We need a sacrificial piece that ends a full-speed runaway of the robot's shoulder. One stands at each end of the travel, so 600 a year plus spares.

It stands on a flat milled seat, which is the datum, with its axis 120 mm from the shoulder axis and along the blow. The seat has an M5 hole on that axis, with 13 mm of thread. A separate steel cap closes its outer end: a 3 mm head whose outer face must be 34 above the seat, a 4 mm spigot made to suit your piece, and a 5 mm hole through the middle. The arm's bumper hits that cap. A wall runs alongside, 14 mm from the axis; at its foot the seat's milling ends 13 mm from the axis, in a 4 mm radius that leaves the seat flat to 9 mm from the axis.

The motor alone, at peak torque, leans on it with 15.4 kN, which must leave no mark. A runaway brings about 470 J; take it within 17 mm and below 45 kN. A fitter changes the piece afterwards.

Two forces bracket the design: no yield at 15.4 kN, and no more than 45 kN while it absorbs 470 J. A thin tube that folds up along its axis does both, and doesn't spring back.

At 18 mm outside and 15 inside the section is 78 mm², which yields at 78 × 225 MPa = 17.5 kN; S235 bar over 16 mm thick is good for 225, not 235. I expect it to fold at about 30 kN, so 17 mm takes 510 J; that needs a drop test. The 18 mm diameter leaves 5 mm to the wall for the folds, and is the most that the flat of the seat takes.

The length is 31 mm, 34 less the cap's head. A 5 mm floor takes one M5 screw, whose key passes through the cap. Of the 26 mm inside, the spigot takes 4 and the screw's head 5, which leaves the 17.

It is turned from normalised S235. Bright drawn bar would fold too hard and might crack.

CAD program (FreeCAD, mm):

```python
"""Crush tube."""

import FreeCAD as App
import Part
from FreeCAD import Vector

EDGE_BREAK = 0.3  # open cut edges are broken so much
CLEAR = {3: 3.4, 4: 4.5, 5: 5.5, 6: 6.6, 8: 9, 10: 11}
CRUSH_D, CRUSH_BORE, CRUSH_L, CRUSH_FLOOR, CRUSH_SCREW = 18, 15, 31, 5, 5

CRUSH_OUTSIDE = [(CRUSH_D / 2 - EDGE_BREAK, 0), (CRUSH_D / 2, EDGE_BREAK), (CRUSH_D / 2, CRUSH_L)]
CRUSH_INSIDE = [
    (CRUSH_BORE / 2 + EDGE_BREAK, CRUSH_L),
    (CRUSH_BORE / 2, CRUSH_L - EDGE_BREAK),
    (CRUSH_BORE / 2, CRUSH_FLOOR),
    (CLEAR[CRUSH_SCREW] / 2, CRUSH_FLOOR),
    (CLEAR[CRUSH_SCREW] / 2, 0),
]
outline = CRUSH_OUTSIDE + CRUSH_INSIDE

points = [Vector(r, 0, h) for r, h in outline]
face = Part.Face(Part.makePolygon(points + points[:1]))
piece = face.revolve(Vector(0, 0, 0), Vector(0, 0, 1), 360)

result = piece
Part.show(result)
```
